Half of a small gearbox on a haptic arm is closed by this cover; the other half's cover holds the output bearing. Sizes are from the output shaft's axis, x to the side and z forward, with heights from the joint face. This cover takes the side x > 0 of an outline 26 mm wide and 32 mm long with round ends, and of a motor lobe of 8.2 mm radius, centred 12.6 mm from the axis and 40° back from x. The other cover's bearing boss, 16 mm across and 6.3 mm high, reaches under it, and a 6 mm shaft rises through both. M1.6 screws come up at (7.5, 10.5) and (10, 6.6). A crank sweeps past at 7.8 mm. The cover keeps dust out and carries no load. Sixty a year.

The crank passes 7.8 mm up and the neighbour's boss ends at 6.3 mm, so the roof has to fit between. I make the cover 7.5 mm high with a pocket 6.5 mm deep: a 1 mm roof, 0.2 mm over the boss and 0.3 mm under the crank. The pocket is 17.5 mm across, or 0.75 mm clear of the boss all round. This cover therefore never touches the bearing's seat and needs no dowels.

It is milled from 6061. Over the motor lobe nothing stands up, so the cover drops to 2.5 mm there. The M1.6 threads are 3.6 mm deep and blind, which keeps the top smooth.

The shaft's opening is 8 mm, 1 mm clear all round. The seam's top edge has a 0.3 mm chamfer. The roof has no oil hole: a 1.5 mm one, 7.9 mm from the axis, would stand partly over the 0.75 mm gap round the boss, which leads down to the gears, and let dust in. They are greased for life and need no oiling.

The model, in CadQuery:

```python
"""Right pitch cover. Heights run along y, and the joint face lies at y = 8.5."""

import math
import cadquery as cq

PITCH_OF = {1.6: 0.35, 2: 0.4, 2.5: 0.45, 3: 0.5, 4: 0.7}
MR106 = (6, 10, 3, 7.4)
SEAM = 0.3
GEAR_PLATE_T = 4
WHEEL_ROOM = 8  # between the bearings; a wave spring fills what the wheel leaves, and preloads them
PITCH_MOTOR_ANGLE = 40
PITCH_R = 13
PITCH_OVAL = 3
LOBE_R = 8.2
PITCH_TOP = 8.5
LOBE_TOP = 11
COVER_TOP = 16
LOBE_CENTRE = 12.6
PITCH_SCREWS = [(7.5, 10.5), (10, 6.6)]  # x, z
COVER_BOSS_D = 16


def polar(r, angle, centre=(0, 0)):
    return (
        centre[0] + r * math.cos(math.radians(angle)),
        centre[1] + r * math.sin(math.radians(angle)),
    )


def across(y):
    """A workplane at y whose own axes are x and z; it faces -y."""
    return cq.Workplane("XZ", origin=(0, y, 0))


def tangent_angle(a, ra, b, rb, side):
    """Where a common tangent of two discs touches them; side is 1 or -1."""
    way = math.degrees(math.atan2(b[1] - a[1], b[0] - a[0]))
    spread = math.degrees(math.acos((ra - rb) / math.dist(a, b)))
    return way + side * spread


def bore(d, depth, points=((0, 0),)):
    """Round tools that rise from the joint face."""
    return across(PITCH_TOP).pushPoints(points).circle(d / 2).extrude(-depth)


LOBE_AT = polar(LOBE_CENTRE, -PITCH_MOTOR_ANGLE)
COVER_SEAT = GEAR_PLATE_T + WHEEL_ROOM

# The lower part reaches out around the motor lobe
upper, lower = (0, PITCH_OVAL), (0, -PITCH_OVAL)
end = PITCH_OVAL + PITCH_R
high = tangent_angle(upper, PITCH_R, LOBE_AT, LOBE_R, 1)
low = tangent_angle(lower, PITCH_R, LOBE_AT, LOBE_R, -1)
lobe = (
    across(PITCH_TOP)
    .moveTo(0, end)
    .threePointArc(polar(PITCH_R, (90 + high) / 2, upper), polar(PITCH_R, high, upper))
    .lineTo(*polar(LOBE_R, high, LOBE_AT))
    .threePointArc(polar(LOBE_R, (high + low) / 2, LOBE_AT), polar(LOBE_R, low, LOBE_AT))
    .lineTo(0, -PITCH_OVAL + PITCH_R / math.sin(math.radians(low)))  # the tangent meets the seam
    .close()
    .extrude(PITCH_TOP - LOBE_TOP)
)

# The upper part is half an oval
oval = (
    across(LOBE_TOP)
    .moveTo(0, end)
    .threePointArc(polar(PITCH_R, 45, upper), (PITCH_R, PITCH_OVAL))
    .lineTo(PITCH_R, -PITCH_OVAL)
    .threePointArc(polar(PITCH_R, -45, lower), (0, -end))
    .close()
    .extrude(LOBE_TOP - COVER_TOP)
)

cover = lobe.union(oval).faces(">Y").edges("<X").chamfer(SEAM)

cover = cover.cut(bore(MR106[1] - 2, COVER_TOP))
cover = cover.cut(bore(COVER_BOSS_D + 1.5, COVER_SEAT + MR106[2] - PITCH_TOP))

# Blind threads, drilled two pitches deeper
cover = cover.cut(bore(1.6 - PITCH_OF[1.6], 3.6 + 2 * PITCH_OF[1.6], PITCH_SCREWS))
cover = cover.cut(bore(1.6, 3.6, PITCH_SCREWS))

result = cover
```
